The left thigh of a posable figure hangs on a 7 mm steel ball, clamped between a rear block and this front cover. Datum: the hip's inner ball; x outboard, y back, z up, mm.
- Thigh ball at (17.3, 0, −4.3). Its neck is 3.2 thick; beyond 5.7 from the ball's centre the stud is 5.6 across. It sweeps from 27° to 77° outboard of straight down, and the cover must stop it at 77°.
- At the stop, the owner may push with 5 N at the foot, 178 from the ball.
- The thigh's head, 7.8 thick, starts 13 from the ball.
- The rear block seats the cover at y −4 around x 7.5 to 13. Farther out its web begins at y 2.6.
- M2 screws along y, at (x, z): fixing (10, 5), (10, −6.6); clamping (15.2, −10.9), (26, −1.4).
- A 5.4 mm swivel ball at (10, 0, −15), on an M2 screw. It heads a passive cylinder, whose cap is 7 thick from 4.3 beyond the ball's centre, and swings and leans with the thigh.
- M2.5 shell spacer facing forward at (17.8, −9, −4.4).
- Yearly need: 200.

This cover has two jobs, clamp and stop. As a clamp it is a 2 mm plate, held at x 10 by the fixing screws and bent onto the ball by the two outer ones. Its web ends at y 1.8, so 0.8 mm stays open to the rear block for that. The hub's face stands at y −2, which leaves the neck 0.4 mm on its side.

As a stop it needs depth. A push of 5 N at the foot puts 5 × 178 / 8.2 = 109 N on a face 8.2 mm from the ball. So the web is 6.8 mm deep and, but for the outer clamp screw's hole and a 2.2 mm one at (24.5, 2.4), solid above the stud, with its lower face 2.8 mm off the stud's axis at 77°. It also sheathes the outer clamp screw, whose hole leaves 0.8 mm of nylon to the stop face. A round post sheathes the lower one.

In front, a hexagonal boss gives the shell spacer its thread depth, beside a raised panel. The cover is laser-sintered PA12, like any shape needed 200 times a year here.

The part in OpenSCAD (millimetres):

```openscad
// Left hip cover.

$fn = 96;

CLEAR = 2.3;
HEAD_ROOM = 4;
MOUNT_PILOT = 2.1;
MOUNT_STUD = 5;
PLAY = 0.2;
BALL_D = 7;
STUD_CORNERS = 5.6;
SWIVEL_D = 5.4;
BLOCK_IN = 4;
BLOCK_OUT = 6;
BLOCK_BOSS = 9;
BLOCK_RIB = 7.2;  // back of the rear rib
HUB_FACE = 2;     // face of the hubs
WEB_SPLIT = 1.8;  // where the cover's web ends
SWIVEL_HUB_R = 2.3;
SWIVEL_RELIEF = 0.9;  // the cylinder's cap rocks further than the limb can lean
SPREAD_STOP = 50;
THIGH_BALL = [17.3, 0, -4.3];
THIGH_EYE = [10, 0, -15];
HIP_MOUNT = [17.8, -BLOCK_BOSS, -4.4];
HIP_SCREWS = [[10, 5], [10, -6.6]];
HIP_CLAMPS = [[15.2, -10.9], [26, -1.4]];
HIP_HOLE = [24.5, 2.4];
HIP_OUTLINE = [[7.5, 7.4], [14.5, 7.6], [17.5, 5.4], [26.5, 5.4], [29.3, 0], [28.8, -8.6],
               [22, -13], [16.2, -13.8], [12.6, -18.4], [7.5, -18.4]];
HIP_PAD = [[8, 6.9], [14.3, 7.1], [17, 5], [16.4, 0], [12.6, -3.4], [8, -3.4]];
NECK_SLANT = 27;
eps = 0.01;

function polar(radius, angle, centre = [0, 0]) = centre + radius * [cos(angle), sin(angle)];
function wide(half) = [-half, half];
function flat(p) = [p[0], p[2]];

// The two ends of the line on which a limb's stud lands when it stands at that angle from plumb.
function stop_face(ball, angle, reach) =
    let (start = polar(STUD_CORNERS / 2, angle, flat(ball)))
    [polar(reach, angle - 90, start), start];

HIP_WEB = concat([[15.2, -1.6], [15.2, 4.8], [26.2, 4.8], [28.7, -0.1]],
                 stop_face(THIGH_BALL, NECK_SLANT + SPREAD_STOP, 10.7));

// Inward normal of the side from a to b of a clockwise outline.
function inward(a, b) = [b[1] - a[1], a[0] - b[0]] / norm(b - a);

// A clockwise outline with all its sides moved inward by edge.
function inset(corners, edge) =
    let (n = len(corners))
    [for (i = [0 : n - 1])
        let (before = inward(corners[(i + n - 1) % n], corners[i]),
             after = inward(corners[i], corners[(i + 1) % n]))
        corners[i] + edge * (before + after) / (1 + before * after)];

// Extrudes an x-z outline over span along y.
module prism(span) {
    translate([0, max(span), 0])
        rotate([90, 0, 0])
            linear_extrude(max(span) - min(span))
                children();
}

module plate(span, corners) {
    prism(span) polygon(corners);
}

// A plate with both rims chamfered by edge; its corners run clockwise.
module chamfered_plate(span, corners, edge) {
    n = len(corners);
    height = max(span) - min(span);
    rim = inset(corners, edge);
    points = concat(
        [for (p = rim) [p[0], p[1], 0]],
        [for (p = corners) [p[0], p[1], edge]],
        [for (p = corners) [p[0], p[1], height - edge]],
        [for (p = rim) [p[0], p[1], height]]);
    faces = concat(
        [[for (i = [0 : n - 1]) n - 1 - i]],
        [[for (i = [0 : n - 1]) 3 * n + i]],
        [for (k = [0 : 2], i = [0 : n - 1])
            [k * n + (i + 1) % n, (k + 1) * n + (i + 1) % n, (k + 1) * n + i]],
        [for (k = [0 : 2], i = [0 : n - 1])
            [k * n + (i + 1) % n, (k + 1) * n + i, k * n + i]]);
    translate([0, max(span), 0])
        rotate([90, 0, 0])
            polyhedron(points, faces);
}

module disc(span, centre, radius) {
    prism(span) translate(centre) circle(radius);
}

// Its corners point along x.
module hexagon(at, flats, length) {
    translate(at)
        rotate([-90, 0, 0])
            cylinder(r = flats / 2 / cos(30), h = length, $fn = 6);
}

module ball_seat(at, diameter = BALL_D) {
    translate(at) sphere(d = diameter);
}

// A plate with the hubs that grip the limb's ball and guide the cylinder's.
// The web stiffens it from the ball out to the clamp screw. It is deep: it sheathes that screw, and is the limb's stop.
module block_half(outline, web, ball, eye) {
    difference() {
        union() {
            difference() {
                chamfered_plate([-BLOCK_OUT, -BLOCK_IN], outline, 0.5);
                translate([eye[0] - 3, -BLOCK_IN - SWIVEL_RELIEF, eye[2] - 6])
                    cube([8, SWIVEL_RELIEF + eps, 5.5]);
            }
            plate([-BLOCK_IN - 1, WEB_SPLIT], web);
        }
        disc(wide(HUB_FACE), flat(ball), 4.5);
    }
    disc([-BLOCK_IN - 1, -HUB_FACE], flat(ball), 4.2);
    disc([-BLOCK_IN - 1, -HUB_FACE], flat(eye), SWIVEL_HUB_R);
}

module block_holes(ball, eye, screws) {
    ball_seat(ball);
    ball_seat(eye, SWIVEL_D + 2 * PLAY);
    for (at = concat(screws, [flat(eye)]))
        disc(wide(BLOCK_RIB), at, CLEAR / 2);
}

module left_hip_cover() {
    difference() {
        union() {
            block_half(HIP_OUTLINE, HIP_WEB, THIGH_BALL, THIGH_EYE);
            disc([-BLOCK_IN - 1, WEB_SPLIT], HIP_CLAMPS[0], 2.1);  // sheathes the lower clamp screw
            hexagon(HIP_MOUNT, 7.4, 4);
            chamfered_plate([-BLOCK_OUT - 0.8, -BLOCK_IN - 1], HIP_PAD, 0.4);
        }
        block_holes(THIGH_BALL, THIGH_EYE, concat(HIP_SCREWS, HIP_CLAMPS));
        disc([-BLOCK_OUT - 2, -BLOCK_OUT], HIP_SCREWS[0], (HEAD_ROOM - 0.3) / 2);
        // the pilot of the shell mount
        disc([HIP_MOUNT[1] - eps, HIP_MOUNT[1] + MOUNT_STUD + 0.6], flat(HIP_MOUNT), MOUNT_PILOT / 2);
        disc(wide(BLOCK_OUT + eps), HIP_HOLE, 1.1);
    }
}

left_hip_cover();
```
